Two folding blades of a cargo drone's rotor pivot on this part, each pulling outwards with about 3 kN at 4,000 rpm, and each must swing 90 degrees either way for transport. Heights count from the flat motor bell it stands on: the blade roots, 31 mm wide and 9.4 mm thick, lie with their mid-plane at 14.7 mm between 1 mm washers of 20 mm diameter, on 8 mm shoulder screws with M6 threads 30 mm either side of the axis, and a 101 mm cap closes the top at 21 mm and holds the screws' shoulders up to 24 mm. The screws' threads are 11 mm long and end in 6.6 mm holes in the bell. The shaft's 11.96 mm spigot rises 5 mm, four M4 screws run through cap, hub and bell on a 26 mm circle, the bell blows air out of four 22 mm holes at ±25.5 and ±26.5 mm, and 960 hubs a year are needed for outdoor work.

The blades' pull goes into short threads and shallow seats, so I choose 7075-T6 and mill the hub after turning its outside. Left bare, this alloy pits outdoors, most of all beside the steel screws, so I have the finished hub anodised, 10 µm thick, and sealed. That narrows each bore by about 0.01 mm, which the fits allow.

It is a disc 101 mm across and 6 mm thick with a bar over it, 27 mm wide and 21 mm high. The cap rests on the bar, so each blade screw is held at both ends. The bar clears the round blade roots by 1 mm and stops the folded blades just past 90 degrees.

Two bosses of 20 mm rise to 9 mm and carry the lower washers. Each has an 8 mm seat, 1 mm deep, for the screw's shoulder. The pull acts nearer to it than to the cap, so it takes about 1.7 kN, or 1,700 / 8 = 213 MPa, and the M6 thread below is 8 mm long.

Two pockets, 21 by 27 mm, lighten the bar and leave 3 mm side walls. Four 22 mm holes continue the bell's air way, and a 12 mm bore centres the hub on the shaft.

The part in CadQuery (millimetres):

```python
"""Propeller hub, aluminium 7075-T6. Anodised 10 µm thick and sealed after machining; the sizes are those before anodising."""

import cadquery as cq

CLEAR = {2.5: 2.9, 3: 3.4, 4: 4.5, 5: 5.5, 6: 6.6}
LEAD = 0.5
BELL_TOP = 92
AIR_D, AIR_AT = 22, (25.5, 26.5)  # four holes through bell and hub; air comes in under the bell's rim and is flung out between hub and cap
PILOT_D = 12
BLADE_R = 30
HUB_D, HUB_DISC, HUB_SEAT, HUB_TOP = 101, 98, 101, 113
HUB_BAR, HUB_BOSS_D, HUB_SCREW_R = 27, 20, 13
HUB_POCKET, HUB_POCKET_Y = (21, 27), 31.5
BLADE_BOLT = 8
BLADE_BOLT_Z = 100


def at_height(z):
    return cq.Workplane("XY", origin=(0, 0, z))


BLADE_PIVOTS = [(BLADE_R, 0), (-BLADE_R, 0)]


def make_propeller_hub():
    """A disc with a bar across it; a blade lies on each side of the bar. The bell's flat top, on which it stands, is z = 92."""
    pocket = cq.Sketch().rect(*HUB_POCKET).vertices().fillet(5.5)
    return (
        at_height(BELL_TOP)
        .circle(HUB_D / 2)
        .circle(PILOT_D / 2)
        .extrude(HUB_TOP - BELL_TOP)
        .faces("<Z")
        .edges()
        .chamfer(LEAD)
        # bar
        .copyWorkplane(at_height(HUB_TOP))
        .pushPoints([(side * (HUB_BAR + HUB_D) / 2, 0) for side in (1, -1)])
        .rect(HUB_D, HUB_D + 1)
        .cutBlind(HUB_DISC - HUB_TOP)
        # blade seats
        .copyWorkplane(at_height(HUB_DISC))
        .pushPoints(BLADE_PIVOTS)
        .circle(HUB_BOSS_D / 2)
        .extrude(HUB_SEAT - HUB_DISC)
        # pockets in the bar
        .copyWorkplane(at_height(HUB_TOP))
        .pushPoints([(0, HUB_POCKET_Y), (0, -HUB_POCKET_Y)])
        .placeSketch(pocket)
        .cutBlind(BELL_TOP + 2 - HUB_TOP)
        # screw holes
        .copyWorkplane(at_height(HUB_TOP))
        .polarArray(HUB_SCREW_R, 45, 360, 4)
        .hole(CLEAR[4])
        # air holes
        .copyWorkplane(at_height(HUB_DISC))
        .rarray(2 * AIR_AT[0], 2 * AIR_AT[1], 2, 2)
        .hole(AIR_D)
        # blade bolts
        .copyWorkplane(at_height(HUB_SEAT))
        .pushPoints(BLADE_PIVOTS)
        .cboreHole(6, BLADE_BOLT, HUB_SEAT - BLADE_BOLT_Z)
    )


result = make_propeller_hub()
```
